- Carries the suction fan's motor over its impeller in a window cleaning robot; all the air leaves upward past the motor.
- Datum: the fan's axis and the tops of four bosses.
- The bosses stand at 44 mm radius, at −25° and every 90° on, and take 2.9 mm screws. Those at −25° and 155° have pegs, 5.2 mm across and 1.4 mm high.
- Impeller casing: radii 36 to 37.6 mm, top 1 mm below the datum; this joint must be airtight.
- Impeller: 66 mm across, back 3.2 mm below the datum, hub 8 mm across and up to 1.3 mm below the datum. It runs with 0.3 mm round its eye.
- Motor: 28 mm across, 24 mm long, 74 g, above the datum. Its face has a boss 9 × 2 mm and two M2.5 threads 16 mm apart; the face's edge is rounded by 0.8 mm.
- A hood of 37.9 mm inner radius stands on top.
- 28,000 rpm, 25 mN m, 3 l/s, warm air.
- 60,000 a year.

A motor at 28,000 rpm over a 0.3 mm gap needs a stiff, warm-proof seat, so the mount is moulded in nylon with 30% glass.

A flat ring, 2 mm thick, covers the casing and presses a gasket on its rim. Four ears reach the bosses. Two of them fit the pegs with 0.15 mm on the diameter, so the mount can stray by less than 0.1 mm of the 0.3; the motor's boss adds 0.05.

The motor stands in a cup 7 mm high, which stiffens its seat. Six ribs, 1.8 mm thick, join cup and ring; they are tallest at the cup, where the motor's moment enters. Between them about 2,500 mm² stays open. At 3 l/s the air passes at only 1.2 m/s.

A low rim on top, of 37.6 mm radius, centres the hood. The underside of ring, ears and cup lies in one plane, where the mould parts; a short skirt hangs below it. Vibration at speed is to be tested.

CAD program (CadQuery, mm):

```python
"""Fan mount. Z runs up along the fan's axis; the tops of the bosses lie at z = 52.8."""

import math
import cadquery as cq

WALL, INNER_WALL, RIB, DRAFT = 2, 1.6, 1.2, 0.6
BOSS_D = 6
CLEAR_D = 3.3
ROOT_R, SMALL_ROOT_R, CLOSE_ROOT_R = INNER_WALL / 2, RIB / 2, 0.3  # inside corners: of walls, of ribs and bosses, and where a neighbour fits closely
PLATE_HOLES = (10.1, 2.7)
MOUNT_Z = 52.8
FAN_SCREWS_R, FAN_SCREWS_TURN, SPIGOT = 44, -25, (5.2, 1.4)  # two spigots centre the impeller in its eye
FAN_MOTOR_D = 28
FAN_BOSS_D = 9
FAN_MOTOR_SCREWS = 16
MOUNT_R, MOUNT_RIBS, CUP_H = (33.6, 39.5), 6, 7


def sin(angle):
    return math.sin(math.radians(angle))


def cos(angle):
    return math.cos(math.radians(angle))


FAN_SCREWS = [(FAN_SCREWS_R * cos(FAN_SCREWS_TURN + a), FAN_SCREWS_R * sin(FAN_SCREWS_TURN + a)) for a in range(0, 360, 90)]
FAN_SPIGOTS = FAN_SCREWS[::2]


def outline(points):
    """A polygon; a third number at a corner is its radius."""
    sketch = cq.Sketch().polygon([p[:2] for p in [*points, points[0]]])
    for x, y, radius in (p for p in points if len(p) > 2):
        sketch = sketch.reset().vertices(cq.NearestToPointSelector((x, y, 0))).fillet(radius)
    return sketch.reset()


def turned(points):
    """An (r, z) outline revolved about Z."""
    return cq.Workplane("XZ").placeSketch(outline(points)).revolve(360, (0, 0, 0), (0, 1, 0))


(inner, outer), top, cup = MOUNT_R, MOUNT_Z + WALL, FAN_MOTOR_D / 2 + 0.15
spigot = outer - INNER_WALL - 0.3
base = cq.Workplane("XY", origin=(0, 0, MOUNT_Z))

rim = turned([
    (inner + 0.1, MOUNT_Z - 1.8),
    (inner + RIB - 0.1, MOUNT_Z - 1.8),
    (inner + RIB, MOUNT_Z, SMALL_ROOT_R),
    (outer, MOUNT_Z),
    (outer, top),
    (spigot, top, CLOSE_ROOT_R),
    (spigot - 0.1, top + 1),
    (spigot - 0.5, top + 1.5),
    (spigot - 1.4, top + 1.5),
    (spigot - 1.5, top, SMALL_ROOT_R),
    (inner + 0.1, top),
    (inner, MOUNT_Z),
])
motor_cup = turned([
    (FAN_BOSS_D / 2 + 0.05, MOUNT_Z),
    (cup + WALL, MOUNT_Z),
    (cup + WALL - 0.1, MOUNT_Z + CUP_H),
    (cup + 0.5, MOUNT_Z + CUP_H),
    (cup + 0.1, MOUNT_Z + CUP_H - 0.6),
    (cup, top, ROOT_R),
    (FAN_BOSS_D / 2 + 0.05, top),
])
mount = rim.union(motor_cup)

rib = (
    cq.Workplane("XZ")
    .polyline([(cup + 1, MOUNT_Z), (spigot - 1, MOUNT_Z), (spigot - 1, top + 1.5), (cup + 1, MOUNT_Z + CUP_H - 1)])
    .close()
    .extrude(1, both=True)
    .intersect(base.center(outer / 2, 0).rect(outer, 1.8).extrude(CUP_H, taper=DRAFT))
)
for i in range(MOUNT_RIBS):
    mount = mount.union(rib.rotate((0, 0, 0), (0, 0, 1), i * 360 / MOUNT_RIBS))

fan_ears = (
    base.polarArray(FAN_SCREWS_R * 0.94, FAN_SCREWS_TURN, 360, 4)
    .slot2D(FAN_SCREWS_R * 0.12 + BOSS_D + 2, BOSS_D + 2)
    .extrude(WALL)
    .cut(base.circle(outer - 1).extrude(WALL))
)
holes = (
    base.pushPoints(FAN_SPIGOTS)
    .circle((SPIGOT[0] + 0.15) / 2)
    .pushPoints(FAN_SCREWS[1::2])
    .circle(CLEAR_D / 2)
    .pushPoints([(FAN_MOTOR_SCREWS / 2, 0), (-FAN_MOTOR_SCREWS / 2, 0)])
    .circle(PLATE_HOLES[1] / 2)
    .extrude(WALL)
)
result = mount.union(fan_ears).cut(holes)
```
